We need the pad that stops a 12 mm air piston at the closed end of its bore.

- It is held in a round recess in the rear of the piston: 7.4 mm wide at the opening for 0.4 mm, then 8 mm wide to the recess's floor at 1.2 mm.
- It strikes a flat aluminium floor with a shallow drill point, 2.2 mm across, in its middle.
- It may stand out of the recess by 1 mm at most.
- Each blow is up to 0.06 J, with 1 MPa driving the piston. Metal must not meet metal.
- When air returns at 0.5 MPa, it must start a load of 28 N while the pad still rests on the floor.
- The pad goes in by hand pressure and stays without adhesive.
- Greased air at 0 to 50 °C. Yearly quantity 20,000.

A stepped disc does both jobs. Its rim, 8 mm in diameter and 0.8 mm thick, fills the undercut. A 0.3 mm chamfer narrows the rim's leading edge to 7.4 mm, so it finds the opening and then snaps behind the lip.

The nose is 7.2 mm in diameter, 0.1 mm a side clear of the lip. The pad is 2 mm thick in all and stands 0.8 mm proud. With its edge rounded to 0.2 mm the nose covers a 6.8 mm circle, so returning air acts on 113 − 36 = 77 mm² at once. At 0.5 MPa that is 38 N, more than the 28 N load.

Urethane of 90 Shore A is moulded with the parting at the step. I expect about 0.65 mm of squeeze in the hardest blow, which leaves little before metal meets metal and must be tested.

The part in CadQuery (millimetres):

```python
"""Head cushion. Stands on its nose; its rim snaps behind the lip of the piston's recess."""

import cadquery as cq

EDGE = 0.2
LEAD_IN = 0.3
PAD_D, PAD_T, PAD_RIM = 8, 2, 0.8
PAD_NOSE_D = 7.2

rim = cq.Workplane("XY", origin=(0, 0, PAD_T - PAD_RIM)).circle(PAD_D / 2).extrude(PAD_RIM)

cushion = (
    cq.Workplane("XY")
    .circle(PAD_NOSE_D / 2)
    .extrude(PAD_T)
    .faces("<Z")
    .edges()
    .fillet(EDGE)
    .union(rim)
    .faces(">Z")
    .edges()
    .chamfer(LEAD_IN)
)

result = cushion
```
